- One of eleven equal fins that cool the upright body of a vacuum pump and together form the duct for its air.
- Body: stainless tube, 57 mm outside; its axis is the datum. The fins thread on from one end and sit at 7.85 mm pitch.
- Heat: 200 W over all eleven, with the tube wall at up to about 100 °C.
- Air: about 40 m³/h, blown level from back to front by an 80 mm square fan. The fan's face is 45.3 mm behind the axis, and a guard starts 38.8 mm ahead of it.
- Left: an exhaust flange's rim is 57.5 mm from the axis, and its clamp needs room beside the fins.
- Sleeves of 6 mm diameter run from front to back between some fins, 35.75 mm either side of the axis.
- Port loads bypass the fins.
- 3300 a year.

Each fin has to pass about 18 W from the tube to the air, and it must survive being brazed to stainless in a furnace. Aluminium melts at 660 °C, so I use copper, nickel-plated.

At 0.8 mm thick, the ring of metal round the tube measures 143 mm². If all 18 W crossed that section for 31 mm, the distance to the farthest corner, the drop would be 18 W × 31 mm / (390 W/mK × 143 mm²) = 10 K.

The hole is 57.1 mm, for a close braze gap. A punched collar lengthens the joint from 0.8 to 2.4 mm. With 3300 fins a year, the collar tool earns its cost.

The fin is 80 mm wide to match the fan and 82 mm long to fill the space between guard and fan. Both side edges fold down to the level of the next fin, so the stack nearly closes its own duct without a separate casing. Between sheets 7.05 mm stays open, enough for the 6 mm sleeves. Each folded edge has one notch, 8 mm wide.

CAD program (FreeCAD, mm):

```python
"""Fin."""

import FreeCAD as App
import Part
from FreeCAD import Vector

FIT = 0.1
SHELL_D = 57
FIN_T = 0.8
FIN_R = 1
FIN_PITCH = 7.85
FIN_W, FIN_FRONT, FIN_BACK = 80, -38, 44
FIN_L = FIN_BACK - FIN_FRONT
NOTCH_Y, NOTCH_W, NOTCH_DEPTH = 26, 8, 3
COLLAR_D, COLLAR_H = SHELL_D + FIT + FIN_T, 1.6


def rounded_block(width, leg, y, r, length):
    """Block along z, centred in x, with its two long edges at y rounded."""
    block = Part.makeBox(width, leg, length, Vector(-width / 2, y, 0))
    edges = [
        e for e in block.Edges
        if abs(e.CenterOfMass.y - y) < 1e-4 and abs(abs(e.CenterOfMass.x) - width / 2) < 1e-4
    ]
    return block.makeFillet(r, edges)


def channel(plane, width, leg, t, r, length):
    """Sheet bent to a U: its back lies on the plane's x axis, its legs rise along y."""
    outside = rounded_block(width, leg, 0, r + t, length)
    inside = rounded_block(width - 2 * t, leg, t, r, length)
    return outside.cut(inside).transformed(plane.toMatrix())


plane = App.Placement(Vector(0, FIN_FRONT, 0), App.Rotation(Vector(1, 0, 0), -90))
part = channel(plane, FIN_W, FIN_PITCH, FIN_T, FIN_R, FIN_L)

for x in (-FIN_W / 2, FIN_W / 2):
    corner = Vector(x - NOTCH_DEPTH, NOTCH_Y - NOTCH_W / 2, -FIN_PITCH - 1)
    part = part.cut(Part.makeBox(2 * NOTCH_DEPTH, NOTCH_W, FIN_PITCH + 2, corner))

# the land of the braze
collar = Part.makeCylinder(COLLAR_D / 2, FIN_T + COLLAR_H, Vector(0, 0, -FIN_T - COLLAR_H))
part = part.fuse(collar).removeSplitter()
part = part.cut(Part.makeCylinder((SHELL_D + FIT) / 2, FIN_PITCH + 2, Vector(0, 0, -FIN_PITCH - 1)))

result = part.removeSplitter()
Part.show(result)
```
